Inside a motor's power connector, eight contacts must be held, insulated and sealed. Datum: the face that the plug meets, rearward positive, in mm.

- Large contacts: four, 6 across, on a 10.2 radius at 45°, reaching up to 14.5 forward. Small ones: four, 2.5 across, on a 15 radius at 0°, reaching 9 forward.
- Their shanks are 5 long. Collars behind them, 7.5 and 4.2 across, come in from the rear with the leads already crimped on. A retainer with sleeves then holds them.
- Shell: a lip of 38.4 bore from 2 to 5, then a 45 bore. Notches in the lip at 45° and 225° are 6.5 and 4.5 wide. The retainer begins at 14.
- O-ring 41 x 2 against the 45 bore.
- The plug has a slot 2 off centre and must find it before any contact touches.
- Phases at 400 V, signals at 24 V: at least 8 of air and 12 of creepage between them.
- Flame-retardant; 3,000 a year.

Eight insulated chambers in one piece call for a moulding. PA6 with 30% glass in a V0 grade is stiff, flame-retardant and holds a light press fit of 0.04 mm on the pins.

Each contact has its own chamber, open to the rear, where its collar stops 5 mm behind the face. The small pins stand in wells 13 mm high, which lengthen the path to a phase to over 9 mm of air and 14 mm of creepage. A rib reaching 17 mm forward, 2.5 mm past the longest contact, meets the plug's slot first.

Two lugs, 6 and 4 mm wide, enter the notches in the lip, so the insert fits only one way round. The O-ring lies on a 41.8 mm land, which leaves it 1.6 mm and squeezes it by 20%. A ramp 0.5 mm high and 1.5 mm long leads it on. A flat on the rim keeps the gate mark clear of the shell.

The foot of each well reaches 18.7 mm from the axis, but the chamfer round the face begins at 18.5 mm. A well that ended at the face would overhang the chamfer by 0.2 mm, and this undercut would hold the part in its mould. So the outside of each well runs on 0.5 mm into the body, to where the body's radius is 18.9 mm, and fills it.

CAD program (build123d, mm):

```python
"""Connector insert. z = 0 is the face that the plug meets. Each contact has a chamber of its own, open to the rear."""

from math import cos, radians, sin
from build123d import *

PRESS = 0.04
LEAD = 0.5  # lead-in chamfer
RING_LEAD_L = 1.5  # an O-ring climbs LEAD over this length: 18 degrees, as in ISO 3601-2
LIP_AT, LIP_T, LIP_BORE = 20, 3, 38.4  # the insert comes in from behind and stops on this lip
INSERT_D = 45
INSERT_AT = 18
INSERT_L = 14
INSERT_T = 3
INSERT_PLAY = 0.2
INSERT_NECK_D, INSERT_LAND, INSERT_LUGS = 41.8, 2.6, {45: 6, 225: 4}  # square lugs in notches of the lip, by angle and width
INSERT_NECK_L = RING_LEAD_L + INSERT_LAND  # the O-ring's lead-in, and the land that it seals on
GATE_FLAT = 21.9  # from the axis of insert and retainer: the gate's vestige stands on this flat, 0.6 clear of the hood
POWER_PIN = dict(d=6, tip=12, collar=7.5, barrel=4.3, crimp=8, bore=2.8, way=5, r=10.2, first=45)  # for 4 mm2
SIGNAL_PIN = dict(d=2.5, tip=9, collar=4.2, barrel=2.2, crimp=5, bore=1.2, way=2.4, r=15, first=0)  # for 0.75 mm2
PIN_SEAT_L = 5
CHAMBER_PLAY = 0.3
CHAMBER_WALL = 1.3
KEY_RIB, KEY_RIB_AT = (9, 2.5, 17), 2  # long, thick and high; off the middle
WELL_D, WELL_BORE, WELL_H = 7.4, 5, 13
DOWN = (Align.CENTER, Align.CENTER, Align.MAX)


def polar(r, angle):
    return r * cos(radians(angle)), r * sin(radians(angle))


def square(r, first=45):
    """Four places on a circle."""
    return [polar(r, first + 90 * k) for k in range(4)]


def half_section(*points):
    """The half section of a round piece, from (radius, z) or (radius, z, corner radius)."""
    with BuildSketch(Plane.XZ) as section:
        with BuildLine():
            Polyline(*[p[:2] for p in points], close=True)
        make_face()
        for r, z, *corner in points:
            if corner:
                fillet(section.vertices().sort_by_distance((r, z, 0))[0], corner[0])
    return section.sketch


STOP_AT = LIP_AT + LIP_T


def insert_lugs(play, reach):
    """The lugs that clock the insert, or with play their notches."""
    with BuildSketch() as lugs:
        for angle, width in INSERT_LUGS.items():
            Rectangle(reach, width + play, rotation=angle, align=(Align.MIN, Align.CENTER))
    return lugs.sketch


GATE_FACE = Plane.YZ.offset(GATE_FLAT)


def pin_places(pin):
    return square(pin["r"], pin["first"])


out, neck, nose = (INSERT_D - INSERT_PLAY) / 2, INSERT_NECK_D / 2, LIP_BORE / 2 - INSERT_PLAY
stop = STOP_AT - INSERT_AT
step = stop + INSERT_NECK_L
with BuildPart() as moulding:
    revolve(half_section((0, 0), (nose - LEAD, 0), (nose - 0.1, LEAD), (nose, stop), (neck - LEAD, stop, 0.2), (neck, stop + RING_LEAD_L, 1), (neck, step), (out, step), (out - 0.1, INSERT_L),
                         (out - 2.2, INSERT_L), (out - 2.3, step + 2), (nose - 2.2, step), (nose - 2.3, INSERT_T), (0, INSERT_T)), Axis.Z)
    split(bisect_by=GATE_FACE, keep=Keep.BOTTOM)
    with BuildSketch(Plane.XY.offset(stop)):
        add(insert_lugs(0, neck))
        Circle(neck - LEAD - 0.2, mode=Mode.INTERSECT)
        Circle(nose - 1, mode=Mode.SUBTRACT)
    extrude(amount=-LIP_T)
    with BuildSketch():
        with Locations((0, KEY_RIB_AT)):
            SlotOverall(*KEY_RIB[:2], rotation=90)
    extrude(amount=-KEY_RIB[2], taper=0.8)
    with Locations(*[(*p, LEAD) for p in pin_places(SIGNAL_PIN)]):  # the wells run on into the body, so that none overhangs the chamfer
        Cone(WELL_D / 2 - 0.12, WELL_D / 2, WELL_H + LEAD, align=DOWN)
    with Locations(*pin_places(SIGNAL_PIN)):
        Cone(WELL_BORE / 2 + 0.12, WELL_BORE / 2, WELL_H, align=DOWN, mode=Mode.SUBTRACT)
    for pin in (POWER_PIN, SIGNAL_PIN):
        chamber = (pin["collar"] + CHAMBER_PLAY) / 2
        with Locations(*[(*p, INSERT_L) for p in pin_places(pin)]):
            Cone(chamber + CHAMBER_WALL + 0.12, chamber + CHAMBER_WALL, INSERT_L - INSERT_T, align=DOWN)
            Cone(chamber, chamber + 0.1, INSERT_L - PIN_SEAT_L, align=DOWN, mode=Mode.SUBTRACT)
            Hole((pin["d"] - PRESS) / 2, INSERT_L)

result = moulding.part
```
